Two windows in a painted aluminium deck, one over address switches and one over lamps, must be sealed while the service cover is shut. From the switch window's front inner corner, u runs rearwards and v outwards:

- Switch window: u 0 to 12, v 0 to 24 mm.
- Lamp window: u 15 to 20.6, v −0.5 to 29 mm.
- A screw recess, 6 mm across, at u −6.5, v 20 must stay free.
- The deck ends at u 26, and at v −6 and 38 mm.
- A flat plate on the cover, from u −3.2 to 23 and v −3.2 to 32, comes down to 2.1 mm above the deck.
- Light pipes hang from that plate into the lamp window, at u 16.2 to 18.8. The cover tilts about its front edge, which swings their tips back to u 20.3.

The cover only snaps shut, so it presses lightly. It is opened now and then to set an address, and the seal must stay on the deck. Paper dust and damp wiping, 0 to 40 °C. 5,000 drives a year, one each.

A snap can't press a hard seal, so this is closed-cell sponge, 3 mm thick, squeezed by 30% to the plate's 2.1 mm. An adhesive back keeps it on the deck when the cover comes off. It is cut on a steel-rule die.

One ring goes round both windows, since the bridge between them is only 3 mm wide and dust needs keeping out only from outside. The opening is 19.8 × 28.8 mm and the ring 3 mm wide.

That width ends 0.5 mm short of the screw recess and stays within the plate on all sides. At the rear the ring overhangs the lamp window by 0.8 mm, so 2.2 mm of it rests on the deck there; this is its narrowest seat. The light pipes' tips brush the overhang by 0.5 mm as the cover tilts. The sponge gives way, and they stay 0.3 mm short of the part that rests on the deck.

CAD program (CadQuery, mm):

```python
"""Service gasket, placed as in the drive: x = 266 + u, y = -23 - v, and z = 0 is the deck's face."""

import cadquery as cq

SERVICE_SEAL = (266, 285.8, -51.8, -23)
SEAL_W = 3
FOAM_T = 3


def frame(u0, u1, v0, v1, radius, grow=0, thickness=FOAM_T):
    width, height = u1 - u0 + 2 * grow, v1 - v0 + 2 * grow
    return (
        cq.Workplane("XY")
        .center((u0 + u1) / 2, (v0 + v1) / 2)
        .rect(width, height)
        .extrude(thickness)
        .edges("|Z")
        .fillet(radius)
    )


result = frame(*SERVICE_SEAL, 2, SEAL_W).cut(frame(*SERVICE_SEAL, 0.6))
```
